Cords that bend an inflated cloth arm run lengthwise over its joints. This part lies across the tube between two folds of the cloth and keeps the cords off it.

- The tube is 149 mm across; the folds rise about 4 mm.
- Three braided cords of 1.6 mm cross the part, 14 degrees apart round the tube, or about 20 mm. Together they pull 2,100 N at most, and each turns by up to 25 degrees over the part.
- The cords slide on it at every move.
- The air in the tube, at 200 kPa, supports it from below, so the load must be spread round the tube.
- When the joint bends the other way, four such parts lie side by side in the crease. Each may take 9 mm there, lashing included.
- As light as possible: an arm carries 40, which makes 800 a year.

The cords press on the part with 2 x 2,100 x sin 12.5° = 909 N. To spread this, it is a bow over 70 degrees of the tube, with a chord of 91 mm. That is well past the outer cords at 14 degrees. Its middle line has a radius of 79 mm, so it follows the cloth.

The air can't bear all of this push evenly. Outside a full bend the bows stand about 38 mm apart, and 0.2 N/mm² on 91 x 38 mm gives about 690 N. Under the full pull the bow sinks into the tube until the cloth at its ends bears the other 220 N. How deep that is, and whether the folds then rise to the cords, must be tried on a joint at 200 kPa and full bend before the series is made.

Two collars keep the outer cords in their places. The bow slopes 14 degrees under them, so each cord's share of 303 N pushes it outward along the part with 73 N, while friction, at a coefficient of 0.08, holds only 24 N: on a plain bow the cord can slide off the end and onto the cloth. Each collar is 8 mm across and 3 mm long, with its inner face 15 degrees from the middle. It stands 0.5 mm proud, and its edges are rounded to 0.3 mm to spare the cord. The middle of a cord against it lies 0.6 mm above the middle of that rounding and 0.92 mm beside it. Pressed down with 294 N, the cord would climb the collar only at a side push of 294 x 0.92 / 0.6, or about 450 N. Together the collars add 0.2 g.

It is tube of 7 mm with a 1 mm wall. With the air pressing evenly from below, the middle sees about 4.2 N m. The section modulus of 24.9 mm³ gives 170 MPa, about a third of the yield strength of 7075-T6. Under the full pull, the 220 N on the ends adds at least 2.5 N m, which makes 270 MPa or more, over half of the yield strength; the same trial must show that the bow keeps its shape.

The diameter is a compromise. With lashing, 7 mm stays within the 9 mm allowed in the crease, and so do the collars with their 8 mm, but the cord bends over only 4.4 times its own diameter, so cord wear has to be watched, also where the outer cords rub on the collars.

The tube is bent, tumbled and hard anodised, which gives the sliding cords a smooth, hard track. Bending needs no tool of its own shape. The collars are turned from aluminium, bored 7.2 mm to slide over the bent tube, tumbled and hard anodised too, and glued on last with epoxy. The 73 N on 66 mm² of glue makes 1.1 N/mm², a small part of what epoxy bears.

CAD program (CadQuery, mm):

```python
"""Fold rib. Outside a bend it spreads the cords' push of up to 909 N round the tube, and keeps them off the cloth; inside, the ribs gather in the crease. The top of its bow lies on the origin."""

import math

import cadquery as cq

RIB_D, RIB_WALL, RIB_R, RIB_ARC = 7, 1, 79, 70  # a bow between each two folds, above and below, on which the drive cords run
RIB_COLLAR_D, RIB_COLLAR_L, RIB_COLLAR_ROUND = 8, 3, 0.3  # glued on outside each outer cord, which would slide off the bow's slope
RIB_COLLAR_AT = 15  # degrees from the bow's middle to a collar's inner face

bow_axis = (-RIB_R, 0, 0), (-RIB_R, 0, 1)

collar = (
    cq.Workplane("XZ")
    .cylinder(RIB_COLLAR_L, RIB_COLLAR_D / 2)
    .edges("%CIRCLE")
    .fillet(RIB_COLLAR_ROUND)
    .faces(">Y")
    .workplane(origin=(0, 0, 0))
    .hole(RIB_D - RIB_WALL)  # drawn into the tube's wall, as one piece with it; the real bore is 7.2
)

part = (
    cq.Workplane("XZ")
    .circle(RIB_D / 2)
    .circle(RIB_D / 2 - RIB_WALL)
    .revolve(RIB_ARC, (-RIB_R, 0, 0), (-RIB_R, 1, 0))
    .rotate(*bow_axis, -RIB_ARC / 2)
)
out = RIB_COLLAR_AT + math.degrees(RIB_COLLAR_L / 2 / RIB_R)  # degrees from the bow's middle to a collar's
for at in (-out, out):
    part = part.union(collar.rotate(*bow_axis, at))

result = part
```
